Please draw the moving lower jaw of an android's face, chin included, with arms that rise toward the ears.

Datum: the neck joint's centre; the face looks toward -y, z is up. The jaw hangs on a carrier that turns about y = -45, z = -5 and opens 20°. The carrier's underside is at z = -12. It has M3 threads at x = ±49, y = -53.5 and -38, and 3 mm pegs, 2.4 mm long, at x = ±49, y = -45.

The upper lip ends at z = -8.5 in the middle, out to x = ±18, and rises to about z = 1 beyond x = ±29. The face there is about 122 mm wide, with its front near y = -105. Beside the mouth the cheeks stay open and show mock machinery, fixed to the head. It ends at y = -60, reaches down to z = -23 and narrows toward the front: it is out to x = ±51 at y = -63, ±49 at y = -66, ±40 at y = -75 and ±27 at y = -82, where it starts. The jaw must clear it.

Below z = -15 the neck needs the space behind y = -80 within x = ±20, widening to x = ±52 behind y = -45. These limits are measured on the shut jaw, and already allow for its opening and for the head's turn, nod and roll.

The drive can press with 10 N at the lips. Visitors look at it from close by. It needs a lip, a chin plate and panel lines. 60 a year.

The jaw is a skin with two small mounts. Ten newtons at the lips is little, so it is PLA, printed with its front up and supports inside. The face that shows then needs none.

The wall is about 3.6 mm thick, which leaves material under the panel grooves. The skin follows the face's curve in front. Each arm is flat outside and rises to z = 15.

On each side a shelf 3 mm thick lies against the carrier. It has two 3.4 mm holes for screws from below and one 3.6 mm hole for the peg. The peg has 0.3 mm of play a side and the screws have 0.2 mm, so the peg only guides the jaw on, and the screws set its place as they clamp. The shelf sets its height.

The top edge follows the upper lip in the middle, out to x = ±21. It lies at z = -10 there, 1.5 mm below that lip, so the shut mouth doesn't rub. Farther out it drops, as low as z = -21, and leaves each cheek open, where the machinery shows. The opening is 22 mm high at x = ±40, and higher toward the arm, where the face's edge rises. The back is cut away in a wide U, from y = -82 in the middle to x = ±54 at the sides, so the chin stays out of the neck's space. The lower lip is a raised bead with a tab. Chin lines, dimples and side vents are cut into the skin.

CAD program (CadQuery, mm):

```python
"""Jaw."""

import math
import cadquery as cq

SIDES = (1, -1)
FAR = 300
SLIDE = 0.2  # play at each side of a printed fit
JAW_ROWS = [(-56, 10, -79, -52, 2, 2), (-55.5, 26.5, -93.5, -32, 2.15, 2.4), (-51.5, 42.5, -102, -10, 2.25, 2.7), (-38.5, 54.5, -104, 10, 2.1, 2.75),
            (-22, 62, -102, 25, 2, 2.7), (-2, 66, -104, 30, 2, 2.7), (22, 68, -106, 30, 2, 2.7)]
JAW_WIDEST = 0.6  # share of the depth at which a row is widest
BACK_FULL = 2.2
JAW_CORE, JAW_RADII = (0, -30, -5), (62, 73, 51)
JAW_WALL = 3.6
GROOVE = (1.3, 0.65)
JAW_TOP = [(0, -10), (21, -10), (22.5, -12), (25, -16.5), (37, -17.4), (40, -21), (57, -15.4), (75, -15.4)]  # x, z
JAW_ARM = [(-64, -20), (-63, -15.4), (-52, 15), (-40, 14), (-27, -14), (-46, -29), (-81, -52), (-81, -60)]  # y, z
JAW_THROAT = [(0, -82), (22, -82), (34.5, -80), (44, -70), (50, -60), (54, -47), (54, -20), (0, -20)]  # x, y: room for the neck in every pose
JAW_FLAT, JAW_FLAT_LEAN = (57.4, -63, -15.4), (-1, 0.04, 0.06)
JAW_LINES = [[(24.9, -15), (24.9, -33), (11, -38.8), (6.8, -33.2), (0, -33.2)], [(24.9, -33), (39, -37.8), (48, -36.2), (54, -32.5)],
             [(18.2, -9), (16.9, -13.8), (6.3, -13.8), (5.6, -17.2), (0, -17.2)]]
JAW_VENTS = [[(42.4 + 3.1 * k, -27 + 0.5 * k), (38.4 + 2.5 * k, -44.8 + 0.2 * k)] for k in range(3)]
JAW_VENT = (1.8, 0.9)
JAW_BEVEL, BEVEL = [(26.5, -16.3), (37.2, -17.1), (40.1, -20.6), (55, -15.7)], (3, 1.1)
LIP_ROLLS, LIP_SUNK = [(16.4, -11, (2, 2.6)), (4.8, -14.4, (1.6, 2.2))], 0.7  # the lower lip and its tab: half width, height, radii
CHIN_DIMPLES, CHIN_DIMPLE = [(16.3, -21.3), (12.5, -25.2), (17.6, -26.1)], (3.6, 0.9)
CLEAR = {2: 2.4, 3: 3.4, 4: 4.5}  # holes for screws, ISO 273
PEG = (3, 2.4)
JAW_HINGE = (-45, -5)
JAW_SHELF, JAW_SCREW_X, JAW_SCREW_Y = ((44.5, 58), (-58, -33.5), (-15, -12)), 49, (-53.5, -38)


def sin(degrees):
    return math.sin(math.radians(degrees))


def cos(degrees):
    return math.cos(math.radians(degrees))


def both(half):
    """A whole outline from the half that runs from the middle to the middle."""
    return [*half, *[(-x, v) for x, v in half[::-1] if x]]


def blend(rows, u):
    """The row at u on the smooth curve (a cubic B-spline) that the control rows span."""
    ends = [[2 * a - b for a, b in zip(rows[0], rows[1])], *rows, [2 * a - b for a, b in zip(rows[-1], rows[-2])]]
    k = min(int(u), len(rows) - 2)
    t = u - k
    weights = ((1 - t) ** 3, 3 * t**3 - 6 * t * t + 4, -3 * t**3 + 3 * t * t + 3 * t + 1, t**3)
    return [sum(w * v for w, v in zip(weights, column)) / 6 for column in zip(*ends[k:k + 4])]


def look_up(table, at):
    k = min(max(sum(row[0] <= at for row in table) - 1, 0), len(table) - 2)
    t = min(max((at - table[k][0]) / (table[k + 1][0] - table[k][0]), 0), 1)
    return [a + (b - a) * t for a, b in zip(table[k], table[k + 1])][1:]


def running(steps):
    """The running total of the steps, from 0."""
    run = [0]
    for step in steps:
        run.append(run[-1] + step)
    return run


def quarter(wide, deep, p, q, shares):
    """Points of a quarter superellipse, at these shares of its length."""
    fine = [(wide * sin(k / 2) ** (2 / p), deep * abs(cos(k / 2)) ** (2 / q)) for k in range(181)]
    run = running(math.dist(a, b) for a, b in zip(fine, fine[1:]))
    table = [(s, *point) for s, point in zip(run, fine)]
    return [look_up(table, share * run[-1]) for share in shares]


def sunk(point, depth, core, radii):
    """A point of a skin, moved in toward its core."""
    return cq.Vector(*(c + (v - c) * (1 - depth / r) for v, c, r in zip(point, core, radii)))


def jaw_body(depth, count=12):
    """A loft through evenly spaced, closed sections of the control rows."""
    fine = [blend(JAW_ROWS, k / 10) for k in range(10 * len(JAW_ROWS) - 9)]
    run = running(math.dist(a[:4:3], b[:4:3]) + math.dist(a[:3], b[:3]) for a, b in zip(fine, fine[1:]))
    table = [(s, *row) for s, row in zip(run, fine)]
    sections = []
    for k in range(count + 1):
        z, wide, front, back, p, q = look_up(table, run[-1] * k / count)
        mid = front + (back - front) * JAW_WIDEST
        half = quarter(wide, front - mid, p, q, [i / 9 for i in range(10)]) + quarter(wide, back - mid, BACK_FULL, BACK_FULL, [i / 7 for i in range(6, -1, -1)])
        ring = [sunk((x, mid + y, z), depth, JAW_CORE, JAW_RADII) for x, y in [(-x, y) for x, y in half[:0:-1]] + half[:-1]]
        edge = cq.Edge.makeSpline(ring, periodic=True, parameters=list(range(len(ring) + 1)))
        sections.append(cq.Wire.assembleEdges([edge]))
    return cq.Workplane(obj=cq.Solid.makeLoft(sections))


LEVELS = [blend(JAW_ROWS, k / 40) for k in range(40 * len(JAW_ROWS) - 39)]


def skin(x, z):
    """Gives the point of the skin which lies at (x, z), seen from the front."""
    wide, front, back, p, q = look_up(LEVELS, z)
    mid = front + (back - front) * JAW_WIDEST
    return cq.Vector(x, mid + (front - mid) * (1 - (abs(x) / wide) ** p) ** (1 / q), z)


def outward(u, v):
    normal = (skin(u + 0.5, v) - skin(u - 0.5, v)).cross(skin(u, v + 0.5) - skin(u, v - 0.5)).normalized()
    return normal if normal.dot(skin(u, v) - cq.Vector(0, -20, v)) > 0 else normal * -1


def groove(line, size):
    """The cutter of a vee groove that follows a line on the skin. A line that starts or ends in the middle runs on to the other side."""
    line = line[::-1] if line[-1][0] == 0 else line
    if line[0][0] == 0:
        line = [(-u, v) for u, v in line[:0:-1]] + line[1:]
    runs = []
    for a, b in zip(line, line[1:]):
        steps = max(round(math.dist(a, b) / 3), 2)
        points = [(a[0] + (b[0] - a[0]) * k / steps, a[1] + (b[1] - a[1]) * k / steps) for k in range(steps + 1)]
        runs.append([(skin(*point), outward(*point)) for point in points])
    path = [runs[0][0]] + [station for run in runs for station in run[1:]]
    half, deep, sections = size[0] / 2, size[1], []
    for k, (p, up) in enumerate(path):
        a = (p - path[k - 1][0] if k else path[1][0] - p).normalized()
        b = (path[k + 1][0] - p).normalized() if k + 1 < len(path) else a
        aside = up.cross(a + b) * (1.6 * half / (1 + a.dot(b)))
        p = p + a * (0.3 * ((k + 1 == len(path)) - (k == 0)))
        sections.append((p + up * (0.6 * deep) + aside, p - up * deep, p + up * (0.6 * deep) - aside))
    faces = [cq.Face.makeFromWires(cq.Wire.makePolygon(sections[k], close=True)) for k in (0, -1)]
    for first, run in zip(running(len(run) - 1 for run in runs), runs):
        rails = [cq.Edge.makeSpline(list(rail), parameters=list(range(len(run)))) for rail in zip(*sections[first:first + len(run)])]
        faces += [cq.Face.makeRuledSurface(rails[k - 1], rails[k]) for k in range(3)]
    return cq.Solid.makeSolid(cq.Shell.makeShell(faces))


def grooves(lines, size):
    """Grooves on both halves. Each is a hair deeper than the last, so that they cross cleanly."""
    cutters = []
    for k, line in enumerate(lines):
        cutters.append(groove(line, (size[0], size[1] + 0.02 * k)))
        if line[0][0] and line[-1][0]:
            cutters.append(cutters[-1].mirror("YZ"))
    return cutters


def dimples(centres, d, deep):
    """Shallow round hollows on both halves."""
    r = d * d / 8 / deep + deep / 2
    balls = []
    for c in centres:
        out = outward(*c)
        plane = cq.Plane(skin(*c) + out * (r - deep), out, out.cross(cq.Vector(0, 0, 1)))
        balls.append(cq.Workplane(plane).sphere(r).val())
    return balls + [ball.mirror("YZ") for ball in balls]


def roll(half, z, radii):
    """A rounded bead that lies level across the middle of the skin."""
    return cq.Solid.makeLoft([
        cq.Wire.makeEllipse(*radii, skin(half * k / 3, z) + cq.Vector(0, LIP_SUNK, 0), cq.Vector(1, 0, 0), cq.Vector(0, 1, 0))
        for k in range(-3, 4)
    ])


def beyond_flat(side, depth=0):
    """All that lies outside the flat of a jaw arm, or of a plane this deep under it."""
    plane = cq.Plane(origin=(side * JAW_FLAT[0], *JAW_FLAT[1:]), normal=(side * JAW_FLAT_LEAN[0], *JAW_FLAT_LEAN[1:]))
    return cq.Workplane(plane).workplane(offset=depth).rect(2 * FAR, 2 * FAR).extrude(-FAR)


(x0, x1), (y0, y1), (z0, z1) = JAW_SHELF
beyond = tuple(2 * b - a for a, b in zip(JAW_ARM[1], JAW_ARM[2]))

jaw = jaw_body(0)
inside = jaw_body(JAW_WALL)
for side in SIDES:
    jaw = jaw.cut(beyond_flat(side))
    shelf = cq.Workplane(origin=(side * (x0 + x1) / 2, (y0 + y1) / 2, (z0 + z1) / 2)).box(x1 - x0, y1 - y0, z1 - z0)
    inside = inside.cut(beyond_flat(side, JAW_WALL)).cut(shelf)
jaw = jaw.cut(inside)

for sizes in LIP_ROLLS:
    jaw = jaw.union(cq.Workplane(obj=roll(*sizes)))

behind = (
    cq.Workplane("YZ")
    .polyline([*JAW_ARM[2:], (FAR, -FAR), (FAR, FAR), (JAW_ARM[2][0], FAR)])
    .close()
    .extrude(FAR, both=True)
)
arms = (
    cq.Workplane("YZ")
    .polyline([*JAW_ARM[:2], beyond, (FAR, beyond[1]), (FAR, JAW_ARM[0][1])])
    .close()
    .extrude(FAR, both=True)
)
above = (
    cq.Workplane("XZ")
    .polyline(both([*JAW_TOP, (JAW_TOP[-1][0], FAR), (0, FAR)]))
    .close()
    .extrude(FAR)
    .cut(arms)
)
throat = cq.Workplane("XY", origin=(0, 0, z0)).polyline(both(JAW_THROAT)).close().extrude(-FAR)
jaw = jaw.cut(behind).cut(above).cut(throat)

pegs = (
    cq.Workplane("XY", origin=(0, 0, z1))
    .pushPoints([(side * JAW_SCREW_X, JAW_HINGE[0]) for side in SIDES])
    .circle((PEG[0] + 3 * SLIDE) / 2)
    .extrude(z0 - z1)
)
screws = (
    cq.Workplane("XY", origin=(0, 0, z1))
    .pushPoints([(side * JAW_SCREW_X, y) for side in SIDES for y in JAW_SCREW_Y])
    .circle(CLEAR[3] / 2)
    .extrude(z0 - z1)
)
jaw = jaw.cut(pegs).cut(screws)

for cutters in (
    grooves(JAW_LINES, GROOVE) + dimples(CHIN_DIMPLES, *CHIN_DIMPLE),
    grooves(JAW_VENTS, JAW_VENT) + grooves([JAW_BEVEL], BEVEL),
):
    jaw = cq.Workplane(obj=jaw.val().cut(*cutters).clean())

result = jaw
```
